Left leg of a desktop mill's moving gantry, 500 yearly. Coordinates are (y, z): y rearward from the foot's middle, z from the floor.

Outside the foot, two guide blocks, 20 mm high, sit at (±30, 44), mounting faces 7 mm outside the leg's inner face; M3 threads 16 x 15 apart. The foot enters a 22 mm slot, z 84 to 100.

Inside: nut holder, M4 at (-12, 28.5) and (-12, 59.5); 5 mm switch pin at (-1.7, 71.2); crossbeam, M5 at (88, 366), (95, 347), (142, 347), (95, 311), (142, 311), (88, 273), 4 mm dowels at (96, 296), (148.5, 355).

A NEMA 23 motor sits outside at (124, 275), its bearing housing inside, M4 at (104, 285), (144, 265), adjustable 0.4 mm. Chain bracket outside, M3 at (-5.5, 66), (3.5, 66). Two 4.5 mm cables climb from there to motor and beam, under a 1.5 mm cover; two 2 mm leads run from the beam to the motor's plug.

The tool acts at y -25. Load: 125 N sideways at z 320.

The beam sits well behind the foot so that the tool comes over the guide blocks; the leg therefore leans back. That outline is laser-cut from 15 mm 6061, then milled from both faces.

Below z 84 the plate is thinned to 10 mm, to run inside the base. A groove 3 mm deep and 20.4 mm high takes the blocks, and its upper wall rests on them, so their screws carry no weight. The plate is weakest there: 125 x 269 / (76 x 7² / 6) = 54 MPa, with the screw seats taken out of its width. That is far below yield.

The cables cross the foot through a 19 x 22 mm window and climb a channel 13 mm wide and 7 mm deep in the inner face. The cover lies flush in a 1.5 mm recess. A second window leads to the motor's plug.

The housing's screw heads are sunk under the motor, in holes that allow 0.4 mm each way.

CAD program (CadQuery, mm):

```python
"""Left upright. Here x and y are the brief's y and z; z runs inward across the plate, with the inner face at 0."""

from math import atan2, degrees, dist, radians, sqrt, tan
import cadquery as cq

Y_TRAVEL = 543
CLEAR = {2: 2.4, 3: 3.4, 4: 4.5, 5: 5.5, 6: 6.6}
PITCH = {2: 0.4, 3: 0.5, 4: 0.7, 5: 0.8, 6: 1, 8: 1}
SUNK = {3: 6.9, 4: 9.2, 5: 11.4}  # countersinks for ISO 10642 heads
LEAD_IN = 0.5
DOWEL_OUT = 4
DOWEL_SLIP = 4.03
DOWEL_SLOT = 5
DOWEL_SEAT_H = DOWEL_OUT + 0.5
GUIDE_W = 20
GUIDE_ACROSS, GUIDE_ALONG, GUIDE_GRIP, GUIDE_SEAT_D, GUIDE_GROOVE = 15, 16, 3.5, 6, 20.4
CARRIER_T = 10  # every plate that carries guide blocks
MOTOR_HOLES = 47.14
PILOT_SEAT_D, PILOT_SEAT_H, MOTOR_BORE = 38.2, 2, 23  # NEMA 23 pilot, and room for the coupling
WINDOW_OFF, WINDOW_L, WINDOW_W, WINDOW_R = 32, 24, 11, 3.5  # cable way under each motor boot; the boot backs into it as the plug is pulled
FLOAT = 0.4  # each way
HOUSING_W = 48
HOUSING_L = 50
HOUSING_GRIP = 2.8
HOUSING_SEAT_D = 9
HOUSING_BOLTS = [(20, -10), (-20, 10)]
RETAINER_T = 4
NUT_L = 30
FLANGE_T = 6
OVERRUN = 1  # from the end of a travel to its hard stop
NUT_HOME = HOUSING_L + RETAINER_T + OVERRUN  # nearest place of the nut to its motor plate
HOLDER_L = 18
HOLDER_BOLT, HOLDER_BOLT_AT = 15.5, 4.5
HOLDER_AT = NUT_L - FLANGE_T - HOLDER_L
MOTOR_TAP = (7, 9.5)
SWITCH_T = 6.4
PLUNGER_OUT = 2.5
PLUNGER_PRESS = 0.8
SWITCH_FACE = 51
STRIKE_AT = SWITCH_FACE + PLUNGER_OUT - PLUNGER_PRESS
BED_L = 650
Y_SCREW_Z = 44
UPRIGHT_T = 15
Y_GUIDE_BASE = 60
Y_GUIDE_SUNK = 3
SHELF_Z = 17
FOOT_L, HEAD_FRONT, HEAD_REAR, HEAD_Z, HEAD_CROWN_R = 100, 68, 154, 381, 260
NECK_Z, HEEL_Z, FRONT_SLOPE, REAR_SLOPE = 266, 109, 49, 54
KNEE_R, NAPE_R, HEEL_R, NECK_R, HEAD_R, TIP_R = 40, 30, 20, 10, 12, 2
SOLE_Z, STEP_Z = 21, 84  # the foot is thinned below the step
X_SCREW_Y, X_SCREW_Z = 124, 275
GANTRY_PORTS = [(88, 366), (95, 347), (142, 347), (95, 311), (142, 311), (88, 273)]
GANTRY_DOWELS = [(96, 296), (148.5, 355)]
STRIKER_D = 5
STRIKER_HOLE = 4.97
STRIKER_Z = Y_SCREW_Z + HOUSING_W / 2 + SWITCH_T / 2
STRIKER_Y = BED_L / 2 - STRIKE_AT - STRIKER_D / 2 - Y_TRAVEL / 2
Y_HOLDER_BOLT_Y = BED_L / 2 - NUT_HOME - HOLDER_AT - HOLDER_BOLT_AT - Y_TRAVEL / 2
COVER_T, COVER_W, COVER_GAP, COVER_R = 1.5, 53, 0.3, 4
COVER_LOW, COVER_KNEE, COVER_TOP, COVER_TIP = 82, 240, 260, 66
DUCT_Y, DUCT_W, DUCT_DEEP, BRANCH_W, BRANCH_Y, BRANCH_TOP = 19.5, 13, 7, 7, 77, 306
CROSSING = (18.5, 67, 19, 22)  # cable window in the left foot: middle, width, height
BAY, BAY_DEEP = (119, 241, 28, 32), 11  # room for the cables' bends behind the X motor's window
CHAIN_H = 10
CHAIN_R = 20
TONGUE_HOLES = 9
BRACKET_T = 3
Y_BRACKET_BOLT = 12
Y_CHAIN_MOVING = -1
Y_CHAIN_Z = SHELF_Z + CHAIN_H / 2 + CHAIN_R
Y_BRACKET_Z = Y_CHAIN_Z + CHAIN_R - CHAIN_H / 2 - BRACKET_T


def core(size):
    """The tap drill of a metric thread."""
    return size - PITCH[size]


def band(y0, y1, z):
    """All of the foot between two heights, from z outward."""
    return cq.Workplane("XY", origin=(0, (y0 + y1) / 2, z)).rect(2 * FOOT_L, y1 - y0).extrude(-UPRIGHT_T)


def drilled(body, z, points, d, depth):
    """Holes from height z, up or down by the sign of the depth."""
    return body.cut(cq.Workplane("XY", origin=(0, 0, z)).pushPoints(points).circle(d / 2).extrude(depth))


def countersunk(body, z, points, d, mouth, depth):
    """Upward holes with a 90 degree mouth: a screw's seat or a lead-in."""
    cone = cq.Solid.makeCone(mouth / 2, d / 2, (mouth - d) / 2)
    mouths = cq.Workplane("XY", origin=(0, 0, z)).pushPoints(points).eachpoint(lambda loc: cone.moved(loc), True)
    return drilled(body, z, points, d, depth).cut(mouths)


def square(x, y, side):
    return [(x + a * side / 2, y + b * side / 2) for a in (-1, 1) for b in (-1, 1)]


def guide_bolts(middles):
    """The screws of guide blocks that run along X."""
    return [(x + a * GUIDE_ALONG / 2, y + b * GUIDE_ACROSS / 2) for x, y in middles for a in (-1, 1) for b in (-1, 1)]


def crown(y):
    """The height of the upright's head."""
    return HEAD_Z - HEAD_CROWN_R + sqrt(HEAD_CROWN_R**2 - (y - HEAD_FRONT) ** 2)


def slant(z, ahead=0):
    """The point at height z on the upright's rear edge, or so far ahead of it."""
    return (FOOT_L / 2 - ahead + (z - HEEL_Z) / tan(radians(REAR_SLOPE)), z)


def upright_blank():
    toe, heel = -FOOT_L / 2, FOOT_L / 2
    knee = (toe, NECK_Z - (HEAD_FRONT - toe) * tan(radians(FRONT_SLOPE)))
    nape = (HEAD_REAR, HEEL_Z + (HEAD_REAR - heel) * tan(radians(REAR_SLOPE)))
    brow, back = (HEAD_FRONT, HEAD_Z), (HEAD_REAR, crown(HEAD_REAR))
    middle = (HEAD_FRONT + HEAD_REAR) / 2
    blank = (
        cq.Workplane("XY")
        .moveTo(*brow)
        .lineTo(HEAD_FRONT, NECK_Z)
        .lineTo(*knee)
        .lineTo(toe, SOLE_Z)
        .lineTo(heel, SOLE_Z)
        .lineTo(heel, HEEL_Z)
        .lineTo(*nape)
        .lineTo(*back)
        .threePointArc((middle, crown(middle)), brow)
        .close()
        .extrude(-UPRIGHT_T)
    )
    corners = [
        (knee, KNEE_R),
        (nape, NAPE_R),
        ((heel, HEEL_Z), HEEL_R),
        ((HEAD_FRONT, NECK_Z), NECK_R),
        (back, HEAD_R),
        (brow, TIP_R),
        ((toe, SOLE_Z), TIP_R),
        ((heel, SOLE_Z), TIP_R),
    ]
    for (x, y), radius in corners:
        blank = blank.edges("|Z").edges(cq.selectors.NearestToPointSelector((x, y, -UPRIGHT_T / 2))).fillet(radius)
    return blank


Y_GUIDES = [(-Y_GUIDE_BASE / 2, Y_SCREW_Z), (Y_GUIDE_BASE / 2, Y_SCREW_Z)]
Y_GROOVE = (Y_SCREW_Z + GUIDE_W / 2 - GUIDE_GROOVE, Y_SCREW_Z + GUIDE_W / 2)  # its upper wall rests on the blocks
Y_HOLDER_BOLTS = [(Y_HOLDER_BOLT_Y, Y_SCREW_Z + way * HOLDER_BOLT) for way in (-1, 1)]
Y_BRACKET_BOLTS = [(Y_CHAIN_MOVING + way * TONGUE_HOLES / 2, Y_BRACKET_Z + Y_BRACKET_BOLT) for way in (-1, 1)]
X_HOUSING_BOLTS = [(X_SCREW_Y - a, X_SCREW_Z - b) for a, b in HOUSING_BOLTS]
X_WINDOW = (X_SCREW_Y, X_SCREW_Z - WINDOW_OFF)


def cover_seat():
    low, knee = slant(HEEL_Z - 4, COVER_W), slant(COVER_KNEE, COVER_W)
    points = [(low[0], COVER_LOW), (HEAD_REAR + 10, COVER_LOW), (HEAD_REAR + 10, COVER_TOP), (COVER_TIP, COVER_TOP), knee, low]
    outline = cq.Wire.makePolygon([cq.Vector(x, y, 0) for x, y in points], close=True)
    outline = outline.fillet2D(COVER_R, outline.Vertices())
    return cq.Workplane(obj=outline).toPending().offset2D(COVER_GAP).extrude(-COVER_T)


DUCT = [(DUCT_Y, CROSSING[1]), (DUCT_Y, HEEL_Z), slant(BAY[1] - 6, FOOT_L / 2 - DUCT_Y)]
BRANCH = [slant(208, FOOT_L / 2 - DUCT_Y + 2), (97, 222), (97, 243.5), (BRANCH_Y, 263.5), (BRANCH_Y, BRANCH_TOP)]
RISER = [(111, 254), (95.5, 268)]


def duct():
    """The cable channel: both 4.5 mm cables up the leg, one of them on into the beam, and the 2 mm leads from the beam to the motor's window."""
    outline = cq.Sketch()
    for line, width in ((DUCT, DUCT_W), (BRANCH, BRANCH_W), (RISER, BRANCH_W)):
        for a, b in zip(line, line[1:]):
            middle = ((a[0] + b[0]) / 2, (a[1] + b[1]) / 2)
            angle = degrees(atan2(b[1] - a[1], b[0] - a[0]))
            outline = outline.push([middle]).slot(dist(a, b), width, angle).reset()
    return cq.Workplane("XY").placeSketch(outline.clean()).extrude(-DUCT_DEEP)


def window(x, y, length, width, depth):
    return cq.Workplane("XY", origin=(x, y, 0)).rect(length, width).extrude(-depth).edges("|Z").fillet(WINDOW_R)


# What both uprights share
plate = upright_blank()
plate = plate.cut(band(0, STEP_Z, -CARRIER_T))
plate = plate.cut(band(*Y_GROOVE, -(CARRIER_T - Y_GUIDE_SUNK)))
plate = drilled(plate, 0, guide_bolts(Y_GUIDES), CLEAR[3], -(CARRIER_T - Y_GUIDE_SUNK))
plate = drilled(plate, 0, guide_bolts(Y_GUIDES), GUIDE_SEAT_D, -(CARRIER_T - Y_GUIDE_SUNK - GUIDE_GRIP))
plate = drilled(plate, 0, GANTRY_PORTS, CLEAR[5], -UPRIGHT_T)

# Blind seats for dowels: the round one locates, the slot only clocks
first, second = GANTRY_DOWELS
dowel_angle = degrees(atan2(second[1] - first[1], second[0] - first[0]))
plate = drilled(plate, 0, [first], DOWEL_SLIP, -DOWEL_SEAT_H)
plate = plate.cut(
    cq.Workplane("XY").pushPoints([second]).slot2D(DOWEL_SLOT, DOWEL_SLIP, dowel_angle).extrude(-DOWEL_SEAT_H)
)

plate = countersunk(plate, -CARRIER_T, Y_HOLDER_BOLTS, CLEAR[4], SUNK[4], CARRIER_T)
plate = drilled(plate, 0, [(STRIKER_Y, STRIKER_Z)], STRIKER_HOLE, -CARRIER_T)

# The NEMA 23 face on the outside of the plate
motor = (X_SCREW_Y, X_SCREW_Z)
thread, drill = MOTOR_TAP
plate = drilled(plate, -UPRIGHT_T, [motor], MOTOR_BORE, UPRIGHT_T)
plate = countersunk(plate, -UPRIGHT_T, [motor], PILOT_SEAT_D, PILOT_SEAT_D + 2 * LEAD_IN, PILOT_SEAT_H)
plate = drilled(plate, -UPRIGHT_T, square(*motor, MOTOR_HOLES), 4, thread)
plate = drilled(plate, -UPRIGHT_T, square(*motor, MOTOR_HOLES), core(4), drill)

# The heads of a bearing housing's screws lie under the motor
plate = drilled(plate, -UPRIGHT_T, X_HOUSING_BOLTS, 4 + 2 * FLOAT, UPRIGHT_T)
plate = drilled(plate, -UPRIGHT_T, X_HOUSING_BOLTS, HOUSING_SEAT_D, UPRIGHT_T - HOUSING_GRIP)

plate = drilled(plate, 0, Y_BRACKET_BOLTS, 3, -CARRIER_T)
plate = plate.cut(cover_seat())
plate = plate.cut(duct())
plate = plate.cut(window(*BAY, BAY_DEEP))
plate = plate.cut(window(*CROSSING, UPRIGHT_T))
plate = plate.cut(window(*X_WINDOW, WINDOW_L, WINDOW_W, UPRIGHT_T))

result = plate
```
